The body is the fixed frame of a small electric slide. Distances run from its front face and from the screw axis.

- On the axis, from the front: pressed ring 21 × 4, wiper 20 × 3, pressed bush 17 × 8. Behind them a nut holder travels, 19.8 over its wear ring; its front stop hits the body with up to 1,150 N.
- Rear face at 102.5: a bearing holder's 19.97 spigot enters 11, on two M3 26.4 apart; a motor housing takes four M3 on 37 × 23.
- Above: a rail 12 wide, seated at 22, M3 at 14, 39, 64 and 89. Its carriage is 27 wide, underside at 25.
- Fixtures: either side, 70 × 34, first at 6, M6 or through M4, dowels at 6 and 76; underneath, 23 below the axis, M5 at 26 and 66, dowels at 38 and 78. Dowels are 3 mm.
- 4 mm round switches lie along both sides.

Thrust 466 N. Width at most 36. Keep it light; 1,500 a year.

Everything long and straight here, the guide channel and the switch grooves, can come out of a die. At 1,500 a year the body uses some 154 m of profile, so I extrude 6063-T6, saw it and machine the seats. The section is solid on the axis, because the bore needs machining anyway.

The body is 32 wide. That leaves 6 beside the 20 bore, and 2.3 between the bore and the 5 deep switch grooves. The channel is 28 wide, which gives the carriage 0.5 a side between 2 mm walls.

The rail's seat is milled 2 below the channel floor and 12.1 wide, so the rail is pushed against one flank and squared by it. The bush's hole is 17, so the step from the 20 bore forms the front stop.

The side holes are counterbored from both faces for M4 with washers and tapped M6 inside. The base's M5 holes are drilled flat-bottomed to 11.4, which leaves 1.6 to the bore. The finish is clear anodising.

CAD program (FreeCAD, mm):

```python
"""Body. Z runs along the screw axis from the front face to the rear, X down toward the base, Y across the width."""

import math
import FreeCAD as App
import Part
from FreeCAD import Vector

LEAD_IN = 0.5
EDGE_BREAK = 0.3
PITCH = {2: 0.4, 2.5: 0.45, 3: 0.5, 4: 0.7, 5: 0.8, 6: 1}
WIDTH, BODY_L = 32, 102.5
BASE, WALL_TOP = 23, 31  # from the screw axis
CHANNEL_W, CHANNEL_FLOOR = 28, 24
RAIL_SEAT, DATUM_PLAY = 22, 0.1  # the rail lies against the -Y flank of its seat; the play is at the other
PROFILE_R = 0.4
GROOVE_PITCH, GROOVE_MOUTH, GROOVE_D, GROOVE_DEEP = 12, 3.6, 4.3, 5  # C-slots for round 4 mm cylinder switches
BOLT_AT, BOLT_PITCH, BOLT_ROWS = 6, 70, 34
BOLT_D, BOLT_CBORE_D, BOLT_CBORE_DEEP = 5, 9.3, 8  # passes an M4 cap screw on an ISO 7089 washer
BOLT_THREAD, BOLT_TAP_DEEP = 6, 6.5  # for M6 from behind, on either face; it stops short of the base's dowel slot
DOWEL_D, DOWEL_DEEP, DOWEL_SLOT_L = 3, 3, 4  # H9, for ISO 2338 dowels
BASE_TAP_AT, BASE_DOWEL_AT, BASE_PITCH = 26, 38, 40
BASE_TAP_DEEP, BASE_DRILL_DEEP = 10, 11.4
FRONT_HOLE_D = 2.5
FRONT_RING_D, FRONT_RING_L = 21, 4  # the wiper's retainer
WIPER_D = 20
WIPER_T = 3
WIPER_AT = FRONT_RING_L
BUSH_D = 17
BUSH_L = 8
BUSH_AT = WIPER_AT + WIPER_T
BORE_D = 20
BORE_AT = BUSH_AT + BUSH_L
M3_TAP_DEEP, M3_DRILL_DEEP = 8.5, 10  # in the rear face
RAIL_TAP_DEEP, RAIL_DRILL_DEEP = 6, 7.5
RAIL_W = 12
RAIL_L = 101
RAIL_AT = 1
RAIL_SEAT_W = RAIL_W + DATUM_PLAY
RAIL_HOLE_PITCH, RAIL_HOLES = 25, 4
FLANGE_SCREWS = 26.4
HOUSING_SCREWS = (37, 23)
POINT = math.tan(math.radians(31))  # height of a 118 degree drill point for each mm of radius


def grid(a, b):
    return [(i * a / 2, j * b / 2) for i, j in ((1, 1), (-1, 1), (-1, -1), (1, -1))]


RAIL_HOLES_AT = [RAIL_AT + RAIL_L / 2 + (k - (RAIL_HOLES - 1) / 2) * RAIL_HOLE_PITCH for k in range(RAIL_HOLES)]
BOLTS = [(x, BOLT_AT + k * BOLT_PITCH) for k in (0, 1) for x in (-BOLT_ROWS / 2, BOLT_ROWS / 2)]
BASE_TAPS_AT = [BASE_TAP_AT, BASE_TAP_AT + BASE_PITCH]
FLANGE_HOLES = [(-FLANGE_SCREWS / 2, 0), (FLANGE_SCREWS / 2, 0)]


def drill_point(p, into, d, deep):
    """The cone that a twist drill leaves."""
    return Part.makeCone(d / 2, 0, d / 2 * POINT, p + into * deep, into)


def tapped_hole(p, into, d, deep, drilled, flat=False):
    """A blind thread with its tap drill, as a list of cutters."""
    core = d - PITCH[d]
    cutters = [Part.makeCylinder(d / 2, deep, p, into), Part.makeCylinder(core / 2, drilled, p, into)]
    if not flat:
        cutters.append(drill_point(p, into, core, drilled))
    return cutters


def dowel_slot(p, into):
    """A dowel slot, long in Z."""
    straight = Vector(0, 0, (DOWEL_SLOT_L - DOWEL_D) / 2)
    tip = Vector(0, 0, DOWEL_SLOT_L / 2)
    side = into.cross(Vector(0, 0, 1)) * (DOWEL_D / 2)
    a, b = p - straight + side, p + straight + side
    c, d = p + straight - side, p - straight - side
    outline = [Part.LineSegment(a, b), Part.Arc(b, p + tip, c), Part.LineSegment(c, d), Part.Arc(d, p - tip, a)]
    return Part.Face(Part.Wire([g.toShape() for g in outline])).extrude(into * DOWEL_DEEP)


def body_section():
    """The extruded outline: guide channel and four switch grooves."""
    section = Part.makeBox(WALL_TOP + BASE, WIDTH, BODY_L, Vector(-WALL_TOP, -WIDTH / 2, 0))
    section = section.cut(Part.makeBox(WALL_TOP - CHANNEL_FLOOR, CHANNEL_W, BODY_L, Vector(-WALL_TOP, -CHANNEL_W / 2, 0)))
    for x, y in grid(GROOVE_PITCH, WIDTH - 2 * GROOVE_DEEP + GROOVE_D):
        section = section.cut(Part.makeCylinder(GROOVE_D / 2, BODY_L, Vector(x, y, 0)))
    mouth = 2 * GROOVE_DEEP - GROOVE_D
    for x, y in grid(GROOVE_PITCH, WIDTH):
        section = section.cut(Part.makeBox(GROOVE_MOUTH, mouth, BODY_L, Vector(x - GROOVE_MOUTH / 2, y - mouth / 2, 0)))
    section = section.removeSplitter()
    corners = []
    for e in section.Edges:
        c = e.CenterOfMass
        if abs(e.Length - BODY_L) < 1e-4 and abs(c.y) > CHANNEL_W / 2 - 0.01 and (abs(c.y) > WIDTH / 2 - 0.01 or c.x < -RAIL_SEAT):
            corners.append(e)
    return section.makeFillet(PROFILE_R, corners)


body = body_section()
body = body.cut(Part.makeBox(WALL_TOP - RAIL_SEAT, RAIL_SEAT_W, BODY_L, Vector(-WALL_TOP, DATUM_PLAY / 2 - RAIL_SEAT_W / 2, 0)))
for z in RAIL_HOLES_AT:
    body = body.cut(tapped_hole(Vector(-RAIL_SEAT, 0, z), Vector(1, 0, 0), 3, RAIL_TAP_DEEP, RAIL_DRILL_DEEP))

# Seats of retainer, wiper and bush, and the bore
profile = [
    (0, 0),
    (FRONT_RING_D / 2 + EDGE_BREAK, 0),
    (FRONT_RING_D / 2, EDGE_BREAK),
    (FRONT_RING_D / 2, FRONT_RING_L),
    (WIPER_D / 2, FRONT_RING_L),
    (WIPER_D / 2, BUSH_AT),
    (BUSH_D / 2 + LEAD_IN, BUSH_AT),
    (BUSH_D / 2, BUSH_AT + LEAD_IN),
    (BUSH_D / 2, BORE_AT),
    (BORE_D / 2, BORE_AT),
    (BORE_D / 2, BODY_L - LEAD_IN),
    (BORE_D / 2 + LEAD_IN, BODY_L),
    (0, BODY_L),
    (0, 0),
]
seats = Part.Face(Part.makePolygon([Vector(r, 0, z) for r, z in profile]))
body = body.cut(seats.revolve(Vector(0, 0, 0), Vector(0, 0, 1), 360))
for x, y in grid(*HOUSING_SCREWS) + FLANGE_HOLES:
    body = body.cut(tapped_hole(Vector(x, y, BODY_L), Vector(0, 0, -1), 3, M3_TAP_DEEP, M3_DRILL_DEEP))

# Mounting on either broad face
for x, z in BOLTS:
    body = body.cut(Part.makeCylinder(BOLT_D / 2, WIDTH, Vector(x, -WIDTH / 2, z), Vector(0, 1, 0)))
for side in (1, -1):
    into = Vector(0, -side, 0)
    for x, z in BOLTS:
        p = Vector(x, side * WIDTH / 2, z)
        body = body.cut(Part.makeCylinder(BOLT_CBORE_D / 2, BOLT_CBORE_DEEP, p, into))
        body = body.cut(Part.makeCylinder(BOLT_THREAD / 2, BOLT_CBORE_DEEP + BOLT_TAP_DEEP, p, into))
    body = body.cut(Part.makeCylinder(DOWEL_D / 2, DOWEL_DEEP, Vector(0, side * WIDTH / 2, BOLT_AT), into))
    body = body.cut(dowel_slot(Vector(0, side * WIDTH / 2, BOLT_AT + BOLT_PITCH), into))
body = body.cut(Part.makeCylinder(FRONT_HOLE_D / 2, BOLT_AT, Vector(BOLT_ROWS / 2, 0, 0)))

# Mounting on the base
into = Vector(-1, 0, 0)
for z in BASE_TAPS_AT:
    body = body.cut(tapped_hole(Vector(BASE, 0, z), into, 5, BASE_TAP_DEEP, BASE_DRILL_DEEP, flat=True))
body = body.cut(Part.makeCylinder(DOWEL_D / 2, DOWEL_DEEP, Vector(BASE, 0, BASE_DOWEL_AT), into))
body = body.cut(dowel_slot(Vector(BASE, 0, BASE_DOWEL_AT + BASE_PITCH), into))

result = body.removeSplitter()
Part.show(result)
```
